- Carries the ballast of a small crewless boat below its hull, and passes the load into the frames.
- Datum: the inside of the keel line, at the fore face of the aft frame. Distances run forward and down.
- Frames: faces at 0 and 496 mm. Two cross floors, 6 mm thick, meet the fin at 178 and 418 mm.
- Hull bottom: 4 mm plate, rising 20° to each side; it can be slotted between the frames.
- Ballast: 34 kg, centred 706 mm down. Its mounting plate is 80 x 230 mm, centred at 113 mm, with its top 647 mm down.
- Two zinc discs, 70 mm across, one on each side, on M6 screws at 238 and 328 mm, 90 mm down.
- Worst load: the boat on its side, doubled for slamming.
- Sea water, with drifting weed that must not hang on.
- One needed a year.

On its side, the ballast bends the root with 34 x 9.81 x 0.706 = 235 N m. The fin's own weight adds about 22 N m, and doubling gives 515 N m. A 15 mm plate, 360 mm long at the root, has about 12,650 mm³ below its square shoulder, so it sees 41 MPa. Welded 5052 yields near 65 MPa.

The plate is laser cut in one piece, root included. The root passes through the hull and rises 135 mm inside, filling the 496 mm between the frames, so the moment goes into frames and floors and not into the thin bottom.

The leading edge sweeps 260 mm aft on the way down, which lets weed slide off. The tip is 210 mm long and sits on the ballast's plate. Both edges are bevelled at 30° to a 2 mm land. The bevels stop 20 mm below the keel line, so the slot in the hull meets square edges that can be welded.

CAD program (build123d, mm):

```python
"""Fin. Its root passes the bottom and runs from frame to frame.
x runs forward from the boat's transom, y up from the inside of the keel line, z to starboard from the plate's port face: the brief's datum is at x = 2652, y = 0.
DECK, KEEL_Z and BULB_Z are heights above the ballast's underside."""

from math import radians, tan
from build123d import *

BASE = (Align.CENTER, Align.CENTER, Align.MIN)
DECK, SKIN = 1100, 4  # height of the deck
UNDER = DECK - SKIN
BEAM, DECK_EDGE = 760, 12  # the deck stands out past the inside of the shell
TUCK, AFT_KNUCKLE, MIDSHIPS, FORE_KNUCKLE, STEM = 250, 1150, 2650, 4150, 5290
TRANSOM_HALF, MID_HALF = 100, BEAM / 2 - DECK_EDGE
FLARE, DEADRISE = tan(radians(22)), tan(radians(20))
TRANSOM_CHINE, TUCK_CHINE, MID_CHINE = 60, 185, 230  # below the deck
FRAMES = (1650, 2650, 3150, 3650)
FIN_PLATE = 15
FIN_FAIRING = 30
FIN_RISE = 135
FIN_ROOT = (2770, 3130)
FIN_TIP = (2660, 2870)
BULB_D = 120
BULB_FLAT = 44
FIN_FOOT = (80, 230, 15)
BULB_Z = BULB_D / 2
FAIRED_LAND = 2
RUN_OUT = 150
FIN_ANODES = [(2890, -90), (2980, -90)]


def drill(places, d, z0, z1):
    """Holes along z, from z0 to z1."""
    with Locations(*[(x, y, min(z0, z1)) for x, y in places]):
        Cylinder(d / 2, abs(z1 - z0), align=BASE, mode=Mode.SUBTRACT)


def polygon(points, mode=Mode.ADD):
    """A face from corners in either order."""
    area = sum(a[0] * b[1] - b[0] * a[1] for a, b in zip(points, [*points[1:], points[0]]))
    return Polygon(*(points if area > 0 else points[::-1]), align=None, mode=mode)


def between(y, stations):
    for (y0, a), (y1, b) in zip(stations, stations[1:]):
        if y <= y1:
            return a + (b - a) * (y - y0) / (y1 - y0)


def half_beam(y):
    return between(y, [(0, TRANSOM_HALF), (AFT_KNUCKLE, MID_HALF), (FORE_KNUCKLE, MID_HALF), (STEM, 0)])


def chine(y):
    depth = between(y, [(0, TRANSOM_CHINE), (TUCK, TUCK_CHINE), (AFT_KNUCKLE, MID_CHINE), (STEM, MID_CHINE)])
    return Vector(half_beam(y) - FLARE * depth, y, UNDER - depth)


def keel(y):
    return Vector(0, y, chine(y).Z - DEADRISE * chine(y).X)


KEEL_Z = keel(MIDSHIPS).Z


def faired_edge(a, b, plate, angle):
    """The section, at a, of the two wedges that are ground off the edge from a to b, which has the metal on its left."""
    run = Vector(*b) - Vector(*a)
    with BuildSketch(Plane(Vector(*a), x_dir=(-run.Y, run.X, 0), z_dir=run)) as wedges:
        for face, way in ((0, 1), (plate, -1)):
            deep = (plate - FAIRED_LAND) / 2
            polygon([(0, face), (deep / tan(radians(angle)), face), (0, face + way * deep)])
    return wedges.sketch, run


def run_out(edge, before=RUN_OUT, after=RUN_OUT):
    """An edge drawn on past its ends, where its bevels run out."""
    a, b = (Vector(*end) for end in edge)
    way = (b - a).normalized()
    return [tuple(a - way * before)[:2], tuple(b + way * after)[:2]]


FIN_FOOT_Z = BULB_Z + BULB_FLAT
FIN_END, FIN_SEAT, FIN_SHOULDER = FIN_FOOT_Z + FIN_FOOT[2] - KEEL_Z, FIN_PLATE / 2 * DEADRISE, -20
FIN_BAY = (FRAMES[1] + SKIN / 2, FRAMES[2] - SKIN / 2)
FIN_TRAIL, FIN_LEAD = [(FIN_ROOT[0], FIN_SHOULDER), (FIN_TIP[0], FIN_END)], [(FIN_TIP[1], FIN_END), (FIN_ROOT[1], FIN_SHOULDER)]
FIN = [*FIN_TRAIL, *FIN_LEAD, (FIN_ROOT[1], FIN_SEAT), (FIN_BAY[1], FIN_SEAT), (FIN_BAY[1], FIN_RISE), (FIN_BAY[0], FIN_RISE), (FIN_BAY[0], FIN_SEAT), (FIN_ROOT[0], FIN_SEAT)]
FIN_BEVELS = [run_out(FIN_TRAIL, before=0), run_out(FIN_LEAD, after=0)]  # they stop short of the hull
outline = FIN
edges = FIN_BEVELS
anodes = FIN_ANODES
plate = FIN_PLATE
angle = FIN_FAIRING

with BuildPart() as p:
    with BuildSketch():
        polygon(outline)
    extrude(amount=plate)
    for a, b in edges:
        wedges, run = faired_edge(a, b, plate, angle)
        extrude(wedges, amount=run.length, dir=run.normalized(), mode=Mode.SUBTRACT)
    drill(anodes, 6, 0, plate)

result = p.part
```
